- Closes the outboard side of a wheel gearbox and steadies its shafts.
- Datum: axle centre on the seam; s along the line of shafts, t square to it, w outboard.
- Seam outline: radius 17.4 at the axle and 16.4 at s 51.5, joined by tangents. The case's tongue stands 1.2 mm high and 0.9 thick, 1.2 inside the outline.
- Four 2.2 mm tapping screws at (24, −19.3), (34, 19.1), (61, −16.2), (−5, 19.2).
- Two 2 mm pins at s 18.2 and 35.0, ending at w 5.8. Their gears end at w 3.6 and w −2.3.
- Axle head and axle gear end at w 3.5; the gear's hub has a small gate mark 5.2 mm from the axis.
- The body's wall stands at w 6.5.
- A jammed wheel loads the pin at s 18.2 with about 60 N at w 0.75 and 20 N at w −4.5.
- Needed: 60,000 a year. Grease inside, dust outside.

What matters here is the pins' outer ends: held only in the case, they would lean under a jammed wheel. The cover is an ABS moulding 5.8 mm deep, with holes of 2.04 mm that slip over both pins. The nearer pin passes about 50 of its 80 N to the cover, over 2 × 2 mm, or about 12 MPa.

Posts inside stop 0.2 mm from the gears' ends, so the gears cannot wander along their pins. The post at s 35 is the long one, because its gear ends below the seam. A 4 mm pad faces the axle head with the same 0.2 mm and takes side thrust. Round it the roof is 0.4 mm deeper, which clears the gate mark on the gear's hub.

The roof is 1.8 mm thick. The rim is recessed 1.3 mm deep, 0.1 mm more than the tongue, so the seam faces close first. Screw lugs are 2 mm thick. Everything opens one way in the mould.

CAD program (OpenSCAD, mm):

```openscad
// Right arm cover. The axle stands at x 1, y 35; s runs 9 degrees from x toward y; z runs outboard, with the seam at z 12.2, so w = z - 12.2.

$fn = 96;
eps = 0.01;

THIN = 1.8;  // wall and draft of gear cases, ducts and small bosses
TAPER = 1.2;
CLEAR = 2.5;
BOSS = 5;
AXLE = [1, 35];
ARM_SPLIT = 12.2;
ARM_W = 18;
ARM_RISE = 9;
ARM_R = 17.4;
ARM_NOSE = 16.4;
WHEEL_STAGES = [[0.7, 12, 40], [0.6, 12, 44], [0.5, 12, 54]];  // module and teeth, from the axle to the motor
PLANES = [[2.2, 3], [5.7, 4], [10.2, 5.5]];  // start and width of the three gear planes, from the motor's face
PIN_D = 2;

// Distance along the arm from the axle to the n-th centre of the gear train.
function reach(n) = n == 0 ? 0 :
    reach(n - 1) + WHEEL_STAGES[n - 1][0] * (WHEEL_STAGES[n - 1][1] + WHEEL_STAGES[n - 1][2]) / 2;

// Centres and screws in the arm's frame: origin on the axle, x along the arm.
WHEEL_TRAIN = [for (n = [0:3]) [reach(n), 0]];
ARM_SCREWS = [[24, -19.3], [34, 19.1], [61, -16.2], [-5, 19.2]];

axle = WHEEL_TRAIN[0];
second = WHEEL_TRAIN[1];
first = WHEEL_TRAIN[2];
motor = WHEEL_TRAIN[3];

function plane_end(n) = PLANES[n][0] + PLANES[n][1];

function nearest(p, centres) =
    let (gap = min([for (c = centres) norm(c - p)]))
    [for (c = centres) if (norm(c - p) == gap) c][0];

// The arm's outline, set in by t, from z0 up to z1, narrowing on the way by the draft.
module arm(t, z0, z1, slope = 0) {
    h = z1 - z0;
    inset = h * tan(slope);
    translate([0, 0, z0])
        hull() {
            translate(axle) cylinder(h = h, r1 = ARM_R - t, r2 = ARM_R - t - inset);
            translate(motor) cylinder(h = h, r1 = ARM_NOSE - t, r2 = ARM_NOSE - t - inset);
        }
}

module pin(d, at, z0, z1) {
    translate([at[0], at[1], z0]) cylinder(h = z1 - z0, d = d);
}

// Lugs from the gear case out to its screws.
module ears() {
    for (p = ARM_SCREWS) {
        way = nearest(p, WHEEL_TRAIN) - p;
        hull()
            for (at = [p, p + 3.5 * way / norm(way)])
                pin(BOSS, at, ARM_SPLIT, ARM_SPLIT + 2);
    }
}

module cover_walls() {
    difference() {
        union() {
            arm(0, ARM_SPLIT, ARM_W, TAPER);
            ears();
        }
        arm(2.1, ARM_SPLIT, ARM_W - THIN, TAPER);
        arm(1.1, ARM_SPLIT - eps, ARM_SPLIT + 1.3);
        for (p = ARM_SCREWS)
            pin(CLEAR, p, ARM_SPLIT - 1, ARM_SPLIT + 3);
    }
}

// Room for the gate mark on the axle gear's hub.
module gate_room() {
    translate([axle[0], axle[1], ARM_W - THIN - eps])
        cylinder(h = 0.4 + eps, r1 = 7.5 + eps * tan(30), r2 = 7.5 - 0.4 * tan(30));
}

module first_boss() {
    z0 = plane_end(1) + 0.4;
    h = ARM_W - 1 - z0;
    translate([first[0], first[1], z0])
        cylinder(h = h, r1 = 2.6 - h * tan(2), r2 = 2.6);
}

module right_arm_cover() {
    difference() {
        union() {
            difference() {
                cover_walls();
                gate_room();
            }
            first_boss();
            pin(5, second, plane_end(2) + 0.3, ARM_W - 1);
            pin(4, axle, plane_end(2) + 0.2, ARM_W - 1);  // thrust pad of the axle
        }
        for (at = [first, second])
            pin(PIN_D + 0.04, at, 5, ARM_W + eps);
    }
}

translate(AXLE) rotate(ARM_RISE) right_arm_cover();
```
